Each front corner of the robot has a rotating brush that flicks dirt inward from the wall. Design the hub that holds its bristles.

Datum: the brush's vertical axis, heights from the floor.
- Drive: a hexagonal post, 6 mm across flats, from height 11.3 down to 6, slightly tapered, with a hole for a 2.2 screw from below. The screw's head is 4.2 across and 1.8 high.
- The robot's underside is at height 10, with an opening 24 across round the post.
- Bristles: three bought nylon bundles, 2.2 across at the root, 3.8 at the tip and 55 long. They must press on the floor and sweep just past the robot's flank, which is 65 from the axis.

It turns at 160 rpm with 0.03 N m, or up to 0.1 N m when something stops it, and keeps hitting chair legs and skirting. The user replaces it with a screwdriver. 120,000 a year.

Bristles that hit chair legs all day break where they leave a hard hub. So the hub is soft TPE, moulded straight over the three bundles, which also saves clamps and glue. It must be a grade made to bond to nylon: common TPE doesn't, and in their straight holes nothing else keeps the bundles from sliding out.

The bundles start 13 from the axis and slope down by 10°. Their tips reach 13 + 55 cos 10° = 67, and about 68 once bent level, past the flank; straight, their lower edge would end almost 5 below the floor, so they bend and press on it. A tapered sleeve grips the first 10 mm of each and bends with it.

The body is 14 across and 8.3 high, with its underside 3 off the floor. The hexagonal socket is 6.05 across and tapers like the post. At 0.03 N m its flats press on the rubber with about 0.6 MPa, and at 0.1 N m, when a chair leg stops the brush, with about 2 MPa. That is much for soft rubber, so whether the post then turns in its socket must be tried with a stalled brush. Under the post 1.5 of rubber is left for the screw to clamp, and its head lies in a recess, from which it stands out by 0.3.

The mould parts along the cone in which the bundles lie, so they can be laid in.

CAD program (build123d, mm):

```python
"""Side brush hub."""

import functools
import math
from build123d import *

DRAFT = 0.75
SMALL_CLEAR = 2.5


def polar(r, angle, x=0, y=0):
    return x + r * math.cos(math.radians(angle)), y + r * math.sin(math.radians(angle))


BRISTLE_ROOT = 13
BRISTLE_Z = 6.8
BRISTLE_SLOPE = 10
HEX = 6


def outline(*points):
    """A polygon; a third number rounds that corner."""
    face = Face(Wire.make_polygon([p[:2] for p in points]))
    for x, y, r in (p for p in points if len(p) > 2 and p[2]):
        face = face.fillet_2d(r, [face.vertices().sort_by_distance((x, y, 0))[0]])
    return face


def hexagon(flats):
    return outline(*(polar(flats / math.sqrt(3), 60 * k) for k in range(6)))


def prism(face, z0, z1, draft=DRAFT):
    """An extrusion that narrows by the draft on its way from z0 to z1."""
    solid = Solid.extrude(face.moved(Pos(0, 0, z0)), (0, 0, z1 - z0))
    flanks = [f for f in solid.faces() if abs(f.normal_at().Z) < 0.5]
    return solid.draft(flanks, Plane((0, 0, z0), z_dir=(0, 0, z1 - z0)), draft) if draft else solid


def pin(x, y, z0, z1, d):
    return Solid.make_cylinder(d / 2, abs(z1 - z0), Plane((x, y, min(z0, z1))))


def post(x, y, root, tip, d, draft=DRAFT):
    """A drafted round post, d across at its tip."""
    high = abs(tip - root)
    return Solid.make_cone(d / 2 + high * math.tan(math.radians(draft)), d / 2, high, Plane((x, y, root), z_dir=(0, 0, tip - root)))


def turned(section, x=0, y=0):
    """A section (r, z) revolved about an upright axis."""
    return Solid.revolve(section.moved(Plane.XZ.location), 360, Axis.Z).moved(Pos(x, y))


def fuse(*solids):
    add(list(solids))


def cut(*solids):
    add(list(solids), mode=Mode.SUBTRACT)


BRISTLE_AT = [Rot(0, 0, 120 * k) * Pos(BRISTLE_ROOT, 0, BRISTLE_Z) * Rot(0, 90 + BRISTLE_SLOPE, 0) for k in range(3)]


def make_brush_hub():
    with BuildPart() as hub:
        add(turned(outline((0, 4.5), (3, 4.5), (3.2, 3), (6, 3), (7, BRISTLE_Z + (BRISTLE_ROOT - 7) * math.tan(math.radians(BRISTLE_SLOPE))), (6, 11.3), (0, 11.3))))
        fuse(*(post(0, 0, -8, 10, 4.2, 1.5).moved(at) for at in BRISTLE_AT))
        cut(prism(hexagon(HEX + 0.05), 11.4, 6, 0.75), pin(0, 0, 0, 7, SMALL_CLEAR), *(pin(0, 0, 0, 12, 2.2).moved(at) for at in BRISTLE_AT))
    return hub.part


one = functools.cache(lambda make, *sizes: make(*sizes))

result = one(make_brush_hub)
```
